Hang the free rear axle of a toy bicycle under its deck, 50,000 times a year. The deck's underside is the datum: it has 2.2 mm holes on a 5 mm pitch, including a pair 7.5 mm to each side of the middle, and the 2 mm steel axle runs crosswise 18.25 mm below it and 5 mm ahead of that pair. The drive motor ends 7 mm ahead of the axle, the wheel hubs begin 33.8 mm from the middle, and 5 mm collars on the axle bear against the bracket from outside; a child may shove the axle sideways with 5 N, and the wheels should not visibly wobble.

A single hanger would let the axle rock, so there are two legs, 24 mm apart outside. With 2.2 mm holes the axle can tilt by 0.2 / 23.2, about half a degree.

A folded strip gives both legs and the top in one piece. It is 10 mm wide and 0.8 mm thick, in DC01 steel, which folds well at an inside radius of 0.8 mm, and it is nickel plated. One leg takes the sideways shove. The worst place is the top, across its outer holes: 5 x 17.9 / 0.6 = 150 MPa. DC01 may yield at as little as 140 MPa, and the softest strip would then take a slight set. So the strip must be ordered with a yield of at least 180 MPa, which is common in this grade; that leaves a fifth in hand.

Each leg has two columns of three holes, so the axle can also sit 5 or 10 mm higher. The front column puts it 5 mm ahead of the screws, and the strip's edge still clears the motor.

A progressive die pierces and trims the strip, then folds both legs at once. The free corners are rounded to 2 mm for small fingers.

CAD program (CadQuery, mm):

```python
"""Axle bracket. Its top lies on z = 0, the legs stand at both ends of x."""

import cadquery as cq

GRID = 5
HOLE = 2.2  # clears a 2 mm screw and is the running bore of a free axle
STRIP_W = 10
STRIP_CORNER = 2
BOX_W = 22.5
BRACKET_W = 24
BRACKET_T = 0.8
BRACKET_BEND = 0.8
BRACKET_ROWS = 3
BIKE_AXLE_Z = -7


def bent_strip(length, height, radius, thickness, width):
    """A strip, width along y, folded down at both ends of x; radius is the inside radius."""
    outer = (
        cq.Workplane("XY")
        .box(length, width, height, centered=(True, True, False))
        .edges("|Y and >Z")
        .fillet(radius + thickness)
    )
    inner = (
        cq.Workplane("XY")
        .box(length - 2 * thickness, width, height - thickness, centered=(True, True, False))
        .edges("|Y and >Z")
        .fillet(radius)
    )
    return outer.cut(inner).translate((0, 0, -height))


def bracket_holes():
    """Heights of the axle holes below the bracket's top."""
    return [BIKE_AXLE_Z - BOX_W / 2 + GRID * k for k in range(BRACKET_ROWS)]


foot = bracket_holes()[0] - GRID / 2
bracket = (
    bent_strip(BRACKET_W, -foot, BRACKET_BEND, BRACKET_T, STRIP_W)
    .edges("|X and <Z")
    .fillet(STRIP_CORNER)
)
top_holes = (
    cq.Workplane("XY")
    .rarray(GRID, GRID, BRACKET_W // GRID, STRIP_W // GRID)
    .circle(HOLE / 2)
    .extrude(-BRACKET_T)
)
axle_holes = (
    cq.Workplane("YZ")
    .pushPoints([(side * GRID / 2, z) for side in (-1, 1) for z in bracket_holes()])
    .circle(HOLE / 2)
    .extrude(BRACKET_W, both=True)
)

result = bracket.cut(top_holes).cut(axle_holes)
```
